- The turning end plate of a drone's outrunner motor: it joins magnet ring, shaft and rotor.
- Datum: the motor's mounting face on its axis; z toward the rotor.
- Magnet ring: steel, 89 outside, 86 bore, end face at z 22; the magnets in its bore end at z 19.5.
- Shaft: 10 mm, and 10.03 where it is pressed in, with a 14 mm head on the rotor's seat. The bearing's inner ring, 13.8 across, ends at z 26.
- Rotor: seat at z 43, four M3 on a 23 circle; the screws reach 6.5 deep.
- Standing parts: windings to z 24 within radius 39.1; a 26 mm bearing housing to z 26.
- 2.5 N m and 60 N of thrust at peak, up to 4,200 rpm.
- The windings are cooled only by air through the motor.
- Spray and dust; eight per aircraft, 4,000 a year.

At 4,200 rpm the ring, shaft and rotor must share one axis. I turn the bell from 6061-T6 bar, which gives all three seats truly round, and mill the windows, the holes and the hollow under the hub.

A 2.5 mm plate starts at z 27, 3 mm above the windings. Its rim carries a short spigot, 0.06 mm under the ring's bore, which centres the ring for bonding. Six windows leave spokes 5 mm wide and open about 35 cm² for air. The torque puts only 2.5 / 0.018 / 6 = 23 N on each spoke at its inner end, so they can be narrow. Their corners have 4.5 mm radii.

The 29 mm hub rises to the rotor's seat. It is hollowed from below to z 36, which saves weight and leaves 7 mm of metal for the M3 threads. Inside the hollow a thin sleeve runs down along the shaft to z 26, where it bears on the inner ring alone.

The model, in OpenSCAD:

```openscad
// Bell.

$fn = 180;
eps = 0.01;

function ring_of(count, radius, start = 0) =
    [for (k = [0 : count - 1]) radius * [cos(start + 360 * k / count), sin(start + 360 * k / count)]];

MOTOR_D = 89;
SHAFT_D = 10;
BEARING_W = 6;
BEARING_Z = [2, 20];
RING_TOP = 22;
RING_BORE = 86;
BELL_SPOKES = 6;
BELL_UNDER = 27;
BELL_TOP = 29.5;
HUB_D = 29;
HUB_TOP = 43;
HUB_HOLLOW = [6.7, 13.2, 36];  // inner and outer radius, floor
BELL_WINDOW = [18, 41, 5, 4.5];  // inner and outer radius, spoke, corner
ROTOR_BOLTS = ring_of(4, 11.5, 45);
BASE_END = BEARING_Z[1] + BEARING_W;
BELL_PROFILE = [
    [SHAFT_D / 2, BASE_END],
    [HUB_HOLLOW[0], BASE_END],
    [HUB_HOLLOW[0], BELL_UNDER],
    [BELL_WINDOW[1] + 0.8, BELL_UNDER],
    [BELL_WINDOW[1] + 0.8, RING_TOP - 2],
    [RING_BORE / 2 - 0.03, RING_TOP - 2],
    [RING_BORE / 2 - 0.03, RING_TOP],
    [MOTOR_D / 2, RING_TOP],
    [MOTOR_D / 2, BELL_TOP - 1.5],
    [MOTOR_D / 2 - 1.5, BELL_TOP],
    [HUB_D / 2 + 1.5, BELL_TOP],
    [HUB_D / 2, BELL_TOP + 1.5],
    [HUB_D / 2, HUB_TOP],
    [SHAFT_D / 2, HUB_TOP]
];

module bell_window() {
    inner = BELL_WINDOW[0];
    outer = BELL_WINDOW[1];
    spoke = BELL_WINDOW[2];
    corner = BELL_WINDOW[3];
    apex = spoke / 2 / sin(180 / BELL_SPOKES);
    reach = MOTOR_D * tan(180 / BELL_SPOKES);

    offset(r = corner) offset(delta = -corner)
        intersection() {
            difference() {
                circle(outer);
                circle(inner);
            }
            polygon([[apex, 0], [apex + MOTOR_D, -reach], [apex + MOTOR_D, reach]]);
        }
}

// Turned body with the hollow under the hub
module body() {
    rotate_extrude()
        difference() {
            polygon(BELL_PROFILE);
            translate([HUB_HOLLOW[0], 0])
                square([HUB_HOLLOW[1] - HUB_HOLLOW[0], HUB_HOLLOW[2]]);
        }
}

module bell() {
    difference() {
        body();
        for (k = [0 : BELL_SPOKES - 1])
            rotate([0, 0, 360 * k / BELL_SPOKES])
                linear_extrude(height = HUB_TOP)
                    bell_window();
        for (p = ROTOR_BOLTS)
            translate([p[0], p[1], 0])
                cylinder(r = 1.5, h = HUB_TOP + eps);
    }
}

bell();
```
